- One sheet of the stator core in a small outrunner motor. The sheets are bonded into a pack about 6 mm high.
- Inside: a 5 mm tube with a flat 2.3 mm from its axis, which must fix the pack's angle. Allow 0.02 mm for glue.
- Outside: twelve magnets turn on an inner diameter of 11.4 mm, with an air gap of 0.2 mm.
- Winding: nine coils of nine turns, 0.28 mm wire, wound from outside over a 0.1 mm insulating coat.
- Field: up to 6.7 kHz at the unloaded speed of 66,600 rpm.
- Low loss and low cost both count.
- About 136,000 sheets a year, for 8,000 motors.

At 136,000 a year the sheet is stamped in a progressive die, from M270-35A electrical steel 0.35 mm thick. Seventeen make 5.95 mm. The sheet as drawn favours cost: steel 0.2 mm thick loses less at 6.7 kHz, but takes thirty per motor, 240,000 a year.

The outside is 11 mm, which leaves the 0.2 mm gap. Nine teeth, 1 mm wide, carry the coils. Their shoes spread the flux towards the magnets and leave slot mouths of 0.8 mm, wide enough for the wire to enter past the coat.

The yoke between bore and slots is 0.62 mm wide at its narrowest. A tooth's flux parts to both sides, but neighbouring teeth peak at different times, and the yoke between them peaks at 1/√3 of a tooth's flux. So 0.58 mm would match the tooth, and little can be taken off.

The bore is 5.04 mm with a flat 2.32 mm from the centre. It follows the tube with the glue gap all round, so every sheet lines up.

The model, in build123d:

```python
"""Lamination."""

import math
from build123d import *

TUBE_D = 5
TUBE_FLAT = 2.3  # from the axis: it clocks the laminations
GLUE_LINE = 0.02
STATOR_D, STATOR_BORE, YOKE_D, TEETH, TOOTH_W, SHOE_AT, SLOT_MOUTH = 11, TUBE_D + 2 * GLUE_LINE, 6.4, 9, 1, 4.9, 0.8
LAMINA_T = 0.35


def cos(degrees):
    return math.cos(math.radians(degrees))


def sin(degrees):
    return math.sin(math.radians(degrees))


def rounded_outline(corners):
    """A flat shape through corners (x, y, radius)."""
    points, bends = [Vector(x, y) for x, y, _ in corners], []
    for k, (corner, (_, _, radius)) in enumerate(zip(points, corners)):
        back, on = ((points[(k + step) % len(points)] - corner).normalized() for step in (-1, 1))
        leg = radius / math.tan(math.acos(back.dot(on)) / 2)
        bends.append((corner + back * leg, corner + on * leg, -back, radius))
    with BuildSketch(mode=Mode.PRIVATE) as shape:
        with BuildLine():
            for (start, end, way, radius), following in zip(bends, bends[1:] + bends[:1]):
                if radius:
                    TangentArc(start, end, tangent=way)
                Line(end, following[0])
        make_face()
    face = shape.sketch.face()
    return face if face.normal_at().Z > 0 else -face


def stator_slot():
    """One slot, between a tooth on +x and the next, before stator_section turns it by 180 degrees: x, y, corner radius."""
    pitch, yoke = 360 / TEETH, YOKE_D / 2
    root = math.sqrt(yoke**2 - (TOOTH_W / 2) ** 2)
    lip = (SHOE_AT * sin(pitch / 2) - SLOT_MOUTH / 2) / cos(pitch / 2)
    side = [(root, TOOTH_W / 2, 0.2), (SHOE_AT, TOOTH_W / 2, 0.2), (SHOE_AT, lip, 0.1), (SHOE_AT + cos(pitch / 2), lip + sin(pitch / 2), 0)]
    return side + [(x * cos(pitch) + y * sin(pitch), x * sin(pitch) - y * cos(pitch), radius) for x, y, radius in side[::-1]]


def stator_section():
    slot = rounded_outline(stator_slot())
    with BuildSketch(mode=Mode.PRIVATE) as section:
        Circle(STATOR_D / 2)
        with PolarLocations(0, TEETH, 180):
            add(slot, mode=Mode.SUBTRACT)
    return section.sketch


def stator_bore():
    with BuildSketch(mode=Mode.PRIVATE) as bore:
        Circle(STATOR_BORE / 2)
        split(bisect_by=Plane.YZ.offset(TUBE_FLAT + GLUE_LINE), keep=Keep.BOTTOM)
    return bore.sketch


section, bore = stator_section(), stator_bore()
with BuildPart() as lamination:
    with BuildSketch():
        add(section)
        add(bore, mode=Mode.SUBTRACT)
    extrude(amount=LAMINA_T)

result = lamination.part
```
